This is what the operator grips to raise and lower the sash of a pick cell, many times a day and often with one gloved hand. It sits on the ends of three round posts, Ø14, that stand out from the sash in a level row, 260 mm apart. Each post has an M5 thread in its end, 15 mm deep. The hand may take hold anywhere along the row or a little beyond it, and may hang on with 150 N downward. There should be no edge that catches a sleeve, and nothing proud on the front. Disinfectant wipes are used on it daily. We build 60 cells a year with one each.

A hand wants a rounded section of 20 to 25 mm. A 6063 bar of 24 × 20 mm with 9 mm corner radii gives that. No dealer stocks this section, so it is extruded to our own die, 34 m or 38 kg a year for the 60 cells. The work that is left is a saw cut, three holes and the rounding of both ends.

Strength is no issue. With 150 N midway between two posts the moment is 150 × 260 / 4 = 9.8 N·m, about 7 MPa in this section.

At 570 mm the bar runs 25 mm past the outer posts, so a hand can grip at the very end. The saw's sharp edges would meet it there and catch a sleeve, so both ends are rounded to 2 mm all round. The screws enter from the front and are countersunk. The face is flat over only 6 mm of its height and the heads are 11.2 mm wide, so in plain sinks they would stand up to 0.4 mm proud of the curve above and below. The sinks therefore go 0.4 mm deeper, to Ø12 at the face, and the heads lie flush with the curve. An M5 × 30 then has 10.4 mm of thread in the post, just over two diameters. Bare aluminium suits wipes with alcohol, and has no coating for rings and gloves to wear through. Chlorine bleach pits it, so the cell's manual must rule out wipes that contain it.

The model, in FreeCAD:

```python
"""Door bar, lying on its back: x runs along the row of posts, y is up on the sash, and z points to the front. The origin is the bar's middle."""

import FreeCAD as App
import Part
from FreeCAD import Vector

CLEAR = {2.5: 2.9, 3: 3.4, 4: 4.5, 5: 5.5, 6: 6.6, 8: 9, 10: 11, 12: 13.5}
SINK = 2.24  # head of a countersunk screw, ISO 10642, in diameters
BAR_L = 570
BAR_H = 24
BAR_T = 20
BAR_R = 9
BAR_PITCH = 260
END_R = 2  # both ends, for hand and sleeve
HEAD_DROP = 0.4  # the face curves away by so much at the edge of a screw's head


def sunk(size, depth, deeper=0):
    """The hole for a countersunk screw, whose head may lie deeper than the face."""
    d = CLEAR[size]
    mouth = SINK * size + 2 * deeper
    sink = (mouth - d) / 2
    shank = Part.makeCylinder(d / 2, depth, Vector(0, 0, -depth))
    head = Part.makeCone(d / 2, mouth / 2, sink, Vector(0, 0, -sink))
    return shank.fuse(head)


bar = Part.makeBox(BAR_L, BAR_H, BAR_T, Vector(-BAR_L / 2, -BAR_H / 2, -BAR_T / 2))
bar = bar.makeFillet(BAR_R, [e for e in bar.Edges if abs(e.CenterOfMass.x) < 0.001])
for end in (-BAR_L / 2, BAR_L / 2):
    bar = bar.makeFillet(END_R, [e for e in bar.Edges if abs(e.CenterOfMass.x - end) < 0.001])

hole = sunk(5, BAR_T, deeper=HEAD_DROP)
for x in (-BAR_PITCH, 0, BAR_PITCH):
    bar = bar.cut(hole.translated(Vector(x, 0, BAR_T / 2)))

result = bar
Part.show(result)
```
